A small gearmotor needs the screw that drives its first wheel and stops the load from running back with the power off, down to a friction of 0.05. It sits on a 1.5 mm motor shaft, with 10 mm of free length from 1.4 mm before the motor's face; the shaft has ridges 1.6 mm across from 4 to 7 mm. The acetal wheel has 38 teeth of module 0.3 and 20 degrees pressure angle, on a right-hand helix to suit the worm and thickened to 0.51 mm, with its axis 7.6 mm from the motor's face and 8.5 mm from the shaft. Speed is 9,000 rpm, torque up to 3 mN m and end thrust up to 8 N, in grease. Make 300,000 a year.

The wheel's pitch radius is 5.7 mm, so 2.8 is left for the worm: a pitch diameter of 5.6 mm. One start of module 0.3 then gives a lead angle of atan(0.3 / 5.6) = 3.1 degrees, which just locks at a friction of 0.05. Two starts would double the angle and let the load run back.

The thread slides at pi x 5.6 x 150 = 2,600 mm/s. Brass carries that heat away from the acetal and cuts freely, so the worm is turned from bar with bore and thread in one chucking, which keeps them concentric. Its thread is only 0.4 mm thick at the pitch line, to make room for the wheel's thick teeth.

The body is 6.2 mm long and 6.2 across, with 0.4 mm chamfers where the thread runs out. The 1.5 mm bore is held between 1.5 and 1.57, so it slides along the plain shaft first, and then the ridges bite, by at least 0.015 mm a side. A 0.3 mm lead-in on the motor's side starts them.

The part in CadQuery (millimetres):

```python
"""Worm. One right-hand start; the groove crosses +X at z = 0.

z = 0 is the end away from the motor, 9.9 mm from the motor's face; +Z points toward the motor.
"""

from math import pi, radians, tan
import cadquery as cq

SHAFT_D = 1.5
PRESSURE = 20
DEDENDUM = 1.25
WORM_M = 0.3
WORM_THINNING = 0.24
WORM_PITCH_D = 5.6
WORM_L = 6.2
WORM_CHAMFER, BORE_LEAD_IN = 0.4, 0.3
WORM_LEAD, WORM_D = pi * WORM_M, WORM_PITCH_D + 2 * WORM_M
WORM_ROOT_D = WORM_PITCH_D - 2 * DEDENDUM * WORM_M
GROOVE_FLOOR = WORM_LEAD / 2 + (WORM_THINNING - 2 * DEDENDUM * tan(radians(PRESSURE))) * WORM_M

root, top = WORM_ROOT_D / 2, WORM_D / 2 + 0.1
mouth = GROOVE_FLOOR + 2 * (top - root) * tan(radians(PRESSURE))
helix = cq.Workplane(obj=cq.Wire.makeHelix(WORM_LEAD, WORM_LEAD, root))
groove = (
    cq.Workplane("XZ")
    .polyline([(root, -GROOVE_FLOOR / 2), (top, -mouth / 2), (top, mouth / 2), (root, GROOVE_FLOOR / 2)])
    .close()
    .sweep(helix, isFrenet=True)
)

worm = (
    cq.Workplane("XY")
    .circle(WORM_D / 2)
    .extrude(WORM_L)
    .edges("%CIRCLE")
    .chamfer(WORM_CHAMFER)
    .faces(">Z")
    .workplane(origin=(0, 0, WORM_L))
    .cskHole(SHAFT_D, SHAFT_D + 2 * BORE_LEAD_IN, 90)
    .rotate((0, 0, 0), (0, 0, 1), 90)
)
for turn in range(-1, int(WORM_L / WORM_LEAD) + 2):
    worm = worm.cut(groove.translate((0, 0, turn * WORM_LEAD)))

result = worm
```
